- The stationary contact piece of a circuit breaker pole: it takes the touch, the current and the arc's first foot.
- Carrier: a flat copper tongue 17 mm wide. The piece is fixed to it on the tongue's centreline.
- Counterpart: a moving contact 8 mm wide and 16 mm long, centred on the same point. Through play it can land up to 1.5 mm to either side.
- Contact force about 68 N, 250 A continuous, short circuits to 35 kA.
- 8,000 closings and openings, each with some arc erosion; it must not weld in normal switching.
- Indoor air inside a closed case.
- 18,000 pieces a year.

Copper would oxidise and weld, so this is silver-nickel with 3% of graphite, pressed from powder and sintered. Pressing gives the finished shape with almost no silver lost.

The length matches the 16 mm counterpart. The width is 14 mm: an 8 mm contact landing 1.5 mm off centre needs 11 mm, and the rest keeps the arc's foot on silver. It also leaves 1.5 mm of the 17 mm tongue free on each side for the braze fillet.

The back is plain and flat for brazing. Braze does not wet graphite, so the back 0.3 mm is fine silver without graphite, pressed and sintered together with the rest. Of the 3 mm thickness, the other 2.7 mm is stock for erosion. Corners are rounded to 1 mm, and the front edges have a 0.4 mm chamfer, so the moving contact does not catch on a sharp rim.

CAD program (OpenSCAD, mm):

```openscad
// Fixed tip.

$fn = 96;

TIP_L = 16;
TIP_T = 3;
FIXED_TIP_W = 14;

CORNER_R = 1;
CHAMFER = 0.4;

width = FIXED_TIP_W;

// A corner post with a chamfered top.
module post(r, h, c) {
    cylinder(r = r, h = h - c);
    translate([0, 0, h - c])
        cylinder(r1 = r, r2 = r - c, h = c);
}

module tip() {
    hull()
        for (x = [-1, 1], y = [-1, 1])
            translate([x * (TIP_L / 2 - CORNER_R), y * (width / 2 - CORNER_R), 0])
                post(CORNER_R, TIP_T, CHAMFER);
}

tip();
```
